This is the floor of a tabletop pump unit, and it carries nearly everything inside. Measure from the unit's centre, with z = 0 on the table. The housing's wall, 2.2 mm thick, stands on it at z = 12 on an outline of 164 x 103 mm with 48 mm corners. Feet of 12 x 2.5 mm sit at (±60, ±24); 2.9 mm screws above them reach lid bosses ending at z = 50. A battery of 68 x 37 x 18.5 mm lies at (-11, -24), under a cover and board screwed at z = 22.8 at (-49, -31), (-49, -13), (28, -13) and (28, -41). The pump's 36 mm sleeve runs along x at y = 21, z = 24; its clamp's screws are at (3, -2) and (3, 44), z = 27. Its motor, x = -48 to -10, needs cooling air. Three valve coils, 13 x 20 x 15 mm, centre on (33, 27), (47.5, 27) and (63.5, 1.5). The unit weighs about 0.55 kg; 20,000 are needed a year.

So many fixings in one piece call for injection moulding, and ABS is tough enough for snap hooks. The floor is 2.2 mm thick, with ribs of 1 to 1.3 mm at their tops. Draft brings their roots to 1.2 to 1.7 mm, the thickest at the battery's ends. Roots above 1.3 mm, 60% of the floor, can leave faint sinks in the underside, which faces the table. A lip 2.5 mm high centres the housing's wall.

Four hollow wells rise to z = 50. Their 6.2 mm bores let the screw heads in from below, and the feet hide them. The 6 mm screw posts are cored from the underside, which keeps their walls thin.

Two ribs cradle the pump's sleeve. Ribs fence the battery, and its tape lies in a recess 0.5 mm deep. Each valve stands between stops under a snap hook with a 0.6 mm barb. A window through the floor under each barb lets the tool form it without a slide.

Of twelve air slots, 2 x 16 mm each, most lie under the motor.

CAD program (CadQuery, mm):

```python
"""Base."""

import math
import cadquery as cq

CORE = (68, 7)  # every level of the housing is this rectangle, grown by a radius
FOOT_R = 48
UNDERSIDE, BASE_TOP = 2, 12  # the base is a piece of its own
WALL, RIB, DRAFT, FINE_DRAFT = 2.2, 1.3, 1, 0.6
WIDE_PLAY = 0.3
FLOOR = UNDERSIDE + WALL
BASE_ROUND = 7
LIP, LIP_HIGH = 1, 2.5
WELLS = [(x, y) for x in (-60, 60) for y in (-24, 24)]  # case screws, under the feet
WELL_D, WELL_BORE, WELL_TOP, WELL_END = 9.8, 6.2, 50, 2  # at the top
FOOT_D, FOOT_H = 12, 2.5
BOSS_D, PILOT, PILOT_DEEP, SCREW_HOLE = 6, 2.3, 9.5, 3.2  # for 2.9 thread-forming screws
VENT, VENT_PITCH, VENTS = (2, 16), 4.5, [(-64, 0), (-45.5, 21), (-32, 21), (-18.5, 21)]  # air comes in by threes of slots in the floor, most of them under the motor
MAIN_SCREWS = [(-49, -31), (-49, -13), (28, -13), (28, -41)]
PUMP_AT = (16, 21, 24)  # the middle of the head's face
PUMP_HEAD = (32, 26)
PUMP_PORT = 8
SLEEVE_D = 36
SLEEVE_LONG = 22
CLAMP_X = PUMP_AT[0] - PUMP_HEAD[1] / 2
CLAMP_EAR = 23
CLAMP_LIFT = 3
VALVE_X, VALVE_Y = (33, 47.5), PUMP_AT[1] - PUMP_PORT  # suction and pressure valve, at their common ports
VENT_VALVE = (63.5, -12.5)  # at its port
VALVE_COIL = (13, 20, 15)
VALVE_HEAD = (11, 8)
VALVE_Z = FLOOR + VALVE_COIL[2] / 2
HOOK_AT, HOOK_WIDE, HOOK_BARB, HOOK_Z = 19, 6, 0.6, FLOOR + VALVE_COIL[2] + 0.2
HOOK = [(0.3, FLOOR), (1.9, FLOOR), (1.4, HOOK_Z + 2.2), (0.4, HOOK_Z + 2.2), (-HOOK_BARB, HOOK_Z + 0.5), (-HOOK_BARB, HOOK_Z), (0.1, HOOK_Z)]
WYE_AT = (sum(VALVE_X) / 2, -17, VALVE_Z)
CELL_D, PACK_LONG, PACK_AT, TAPE_T = 18.5, 68, (-11, -24), 0.5  # the pack is built in, under the main board
PACK_TAPE, PACK_TOP = (PACK_LONG - 10, 30), FLOOR + CELL_D + 0.1  # the tape lies sunk in the floor, under both cells; the cover's underside
LID_T = 1
END_RIB, END_RIBS = (RIB, 9), [(PACK_AT[0] + side * (PACK_LONG / 2 + RIB), PACK_AT[1] + 2) for side in (-1, 1)]
POSTS = [(at, PACK_TOP) for at in MAIN_SCREWS] + [((CLAMP_X, PUMP_AT[1] + side * CLAMP_EAR), PUMP_AT[2] + CLAMP_LIFT) for side in (-1, 1)]


def oval(radius):
    """The housing's outline at one level."""
    return cq.Sketch().rect(CORE[0] + 2 * radius, CORE[1] + 2 * radius).vertices().fillet(radius)


def tub(radius, bottom, top, rounding):
    """A drafted oval body, grown by the radius at its top and rounded at its bottom."""
    high = top - bottom
    low_radius = radius - high * math.tan(math.radians(2 * DRAFT))
    return (
        cq.Workplane("XY", origin=(0, 0, bottom))
        .placeSketch(oval(low_radius), oval(radius).moved(cq.Location((0, 0, high))))
        .loft(ruled=True)
        .faces("<Z")
        .edges()
        .fillet(rounding)
    )


def post(at, d, z0, z1, draft=DRAFT):
    """A drafted pin, d across at its free end z1."""
    root = d / 2 + abs(z1 - z0) * math.tan(math.radians(draft))
    return cq.Solid.makeCone(root, d / 2, abs(z1 - z0), cq.Vector(*at, z0), cq.Vector(0, 0, z1 - z0))


def pilot_hole(at, mouth, end):
    return post(at, PILOT - 0.2, mouth, end, FINE_DRAFT)


def rib(at, size, top):
    """A drafted rib on the base's floor."""
    high = top - FLOOR
    grow = 2 * high * math.tan(math.radians(FINE_DRAFT))
    return (
        cq.Workplane("XY", origin=(*at, FLOOR))
        .rect(size[0] + grow, size[1] + grow)
        .extrude(high, taper=FINE_DRAFT)
    )


def valve_hooks():
    """For each valve: x of the face that its hook bears on, the hook's y, and the side on which it stands."""
    valves = [(VALVE_X[0], VALVE_Y, -1), (VALVE_X[1], VALVE_Y, 1), (*VENT_VALVE, 1)]
    return [(x + side * VALVE_COIL[0] / 2, y + HOOK_AT, side) for x, y, side in valves]


def hook_windows(high):
    """The rooms under the hooks' barbs, open through the floor."""
    return (
        cq.Workplane("XY")
        .pushPoints([(x - side * 0.7, y) for x, y, side in valve_hooks()])
        .rect(2, HOOK_WIDE)
        .extrude(high)
    )


def post_cores():
    """The posts are cored from the underside, up to their screws' holes."""
    return [post(at, BOSS_D - 2 * RIB, UNDERSIDE, top - PILOT_DEEP - RIB, FINE_DRAFT) for at, top in POSTS]


_, pump_y, pump_z = PUMP_AT
base = tub(FOOT_R, UNDERSIDE, BASE_TOP, BASE_ROUND)
lip = cq.Workplane("XY", origin=(0, 0, BASE_TOP)).placeSketch(oval(FOOT_R - WALL + LIP)).extrude(LIP_HIGH)
room = tub(FOOT_R - WALL + 0.05, FLOOR, BASE_TOP + LIP_HIGH, BASE_ROUND - WALL)
base = base.union(lip).cut(room)
for at in WELLS:
    base = base.union(post(at, WELL_D, FLOOR, WELL_TOP))

# posts for the battery's cover with the main board on it, and for the pump's clamp
for at, top in POSTS:
    base = base.union(post(at, BOSS_D, FLOOR - 1, top, FINE_DRAFT))
for core in [pilot_hole(at, top, top - PILOT_DEEP) for at, top in POSTS] + post_cores():
    base = base.cut(core)

# the pump's cradle
sleeve = (
    cq.Workplane("YZ", origin=(CLAMP_X, pump_y, pump_z))
    .circle(SLEEVE_D / 2)
    .extrude(SLEEVE_LONG / 2, both=True)
)
for side in (-1, 1):
    base = base.union(rib((CLAMP_X + side * 8, pump_y), (RIB, SLEEVE_D), pump_z - 8).cut(sleeve))

# the battery's pocket; the ribs at its ends locate the cover too
for at in END_RIBS:
    base = base.union(rib(at, END_RIB, PACK_TOP + LID_T))
for side in (-1, 1):
    base = base.union(rib((PACK_AT[0] - 3, PACK_AT[1] + side * (CELL_D + RIB)), (22, RIB), FLOOR + 10))
base = base.cut(
    cq.Workplane("XY", origin=(*PACK_AT, FLOOR)).box(PACK_TAPE[0] + 2, PACK_TAPE[1] + 2, 2 * TAPE_T)
)

# each valve stands against a rib, between two stops, under a hook
for fence, middle, y, wide in ((WYE_AT[0], WYE_AT[0], VALVE_Y, 24), (VENT_VALVE[0] - (VALVE_X[1] - WYE_AT[0]), *VENT_VALVE, 8)):
    coil = y + (VALVE_HEAD[1] + VALVE_COIL[1]) / 2
    base = base.union(rib((fence, coil), (1, 16), VALVE_Z + 3))
    for side in (-1, 1):
        stop_y = coil + side * (VALVE_COIL[1] / 2 + WIDE_PLAY + RIB / 2)
        base = base.union(rib((middle, stop_y), (wide, RIB), FLOOR + 1.7))
for x, y, side in valve_hooks():
    hook = (
        cq.Workplane("XZ", origin=(0, y, 0))
        .polyline([(x + side * u, z) for u, z in HOOK])
        .close()
        .extrude(HOOK_WIDE / 2, both=True)
        .intersect(rib((x, y), (HOOK_WIDE, HOOK_WIDE - 0.5), HOOK_Z + 3))  # draft on its sides
    )
    base = base.union(hook)
base = base.cut(hook_windows(FLOOR))

for at in WELLS:
    base = base.cut(post(at, WELL_BORE, UNDERSIDE, WELL_TOP - WELL_END))
screw_holes = (
    cq.Workplane("XY", origin=(0, 0, WELL_TOP))
    .pushPoints(WELLS)
    .circle(SCREW_HOLE / 2)
    .extrude(-(WELL_END + 1))
)
feet = (
    cq.Workplane("XY", origin=(0, 0, UNDERSIDE))
    .pushPoints(WELLS)
    .circle(FOOT_D / 2 + 0.2)
    .extrude(FOOT_H - UNDERSIDE)
)
vents = (
    cq.Workplane("XY", origin=(0, 0, UNDERSIDE))
    .pushPoints([(x + i * VENT_PITCH, y) for x, y in VENTS for i in (-1, 0, 1)])
    .slot2D(VENT[1], VENT[0], 90)
    .extrude(WALL)
)
base = base.cut(screw_holes).cut(feet).cut(vents)

result = base
```
